Each centrifuge bowl of a bench robot hangs 7 mm below the deck on soft rubber mounts, and the ring-shaped gap must be closed to spills without stiffening those mounts. About the spin axis, the deck's opening and the bowl's bore are both 114 mm in diameter, the bowl's flange is flat from 122 to 139 mm, and the four mounts, 6 mm in diameter at the corners of a 93 mm square, leave room up to 125.5 mm. The bowl sways slightly as its rotor runs up to 4,000 rpm, liquid and 70% alcohol reach the seal from inside, and 900 are needed a year.

A solid ring squeezed in the gap would carry load beside the mounts and pass vibration to the deck. This seal is a thin lip that bends instead. It is moulded in EPDM, which withstands water and alcohol, because the leaning lip cannot be cut from sheet.

The foot is a flat ring from 120 to 125 mm in diameter and 1.2 mm thick. It is glued to the bowl's flange and just clears the mounts at 125.5 mm. Only its outer 1.5 mm lies on the flat; under its inner 1 mm the flange's bend, of 4 mm radius, falls away by up to 0.13 mm, which the glue must fill.

From the foot the lip rises to 7.5 mm, so the 7 mm gap presses it by 0.5 mm. It is about 1.2 mm thick and leans inward by 1.7 mm, which makes it fold the same way all round rather than buckle. Its tip is 119 mm in diameter inside, and so first touches the deck 2.5 mm outside the 114 mm opening.

It needs that 2.5 mm. Above the foot the lip is 6.52 mm long and leans by 1.7 mm; pressed from 6.3 to 5.8 mm high, it leans by √(6.52² − 5.8²) = 3.0 mm. The tip's inner edge thus slides inward by 1.3 mm, and stays 1.2 mm outside the opening. A tip that first touched only 1 mm outside would end 0.3 mm past the edge, and sway could slip the rest in after it. The lip therefore stands at the outer edge of the foot. This leaves a ledge 1.2 mm wide inside it, which is an undercut in the mould, but the foot need stretch by only 2% to come off the core.

The part in build123d (millimetres):

```python
"""Bowl gasket."""

from build123d import *

DAMPER_H = 7


def outline(*corners):
    """A polygon; a corner's third number is its radius."""
    with BuildSketch() as s:
        Polygon(*[c[:2] for c in corners], align=None)
        for u, v, r in (c for c in corners if len(c) > 2):
            fillet(s.vertices().sort_by_distance((u, v, 0))[0], r)
    return s.sketch


def turned(*points, mode=Mode.ADD):
    """Revolves a profile of (diameter, z) about Z."""
    return revolve(Plane.XZ * outline(*[(d / 2, *rest) for d, *rest in points]), Axis.Z, mode=mode)


with BuildPart() as p:
    # the lip stands at the foot's outer edge, so that its pressed tip stays outside the deck's opening
    turned((120, 0), (125, 0), (125, 1.2), (121.4, DAMPER_H + 0.5), (119, DAMPER_H + 0.5), (122.4, 1.2), (120, 1.2))

result = p.part
```
